A robot arm's cast elbow has a hand hole through which a fitter plugs in a motor. The hole needs a cover that comes off for service.

- Hole: 52 × 38 with corners of radius 8.
- Round it is a flat machined face, 73 × 55, and the cover should not stand over its edge.
- Four M3 threads, 7 deep, at ±31 along the hole and ±22 across it, from its centre.
- It keeps out dust, light swarf and fingers. There is no pressure and no load beyond a knock.
- It moves with the arm, so it should be light, and it is painted in the arm's colour.
- 60 a year.

A flat plate is enough here. It measures 72 × 54, just inside the machined face on each side, so no edge catches a sleeve. It laps the hole by 10 at the ends and 8 at the sides, metal on metal, which stops swarf and fingers without a gasket.

I choose 2 mm 5052 aluminium. It weighs about 20 g, stays flat between screws 62 and 44 apart, and takes paint well. Laser cutting makes the outline, its 5 mm corners and the four 3.4 mm holes in one pass, so there is no second set-up. The holes lie 5 from the edges, on the threads. Tumbling then takes off the sharp edges before painting.

CAD program (CadQuery, mm):

```python
"""Elbow lid."""

import cadquery as cq

PORT_T = 2
HATCH_L = 72
HATCH_W = 54
CLEAR = {3: 3.4, 4: 4.5, 5: 5.5, 6: 6.6, 8: 9, 10: 11, 12: 13.5, 16: 16.5}

result = (
    cq.Workplane("XY")
    .box(HATCH_L, HATCH_W, PORT_T, centered=(True, True, False))
    .edges("|Z")
    .fillet(5)
    .faces(">Z")
    .workplane()
    .rect(HATCH_L - 2 * 5, HATCH_W - 2 * 5, forConstruction=True)
    .vertices()
    .hole(CLEAR[3])
)
```
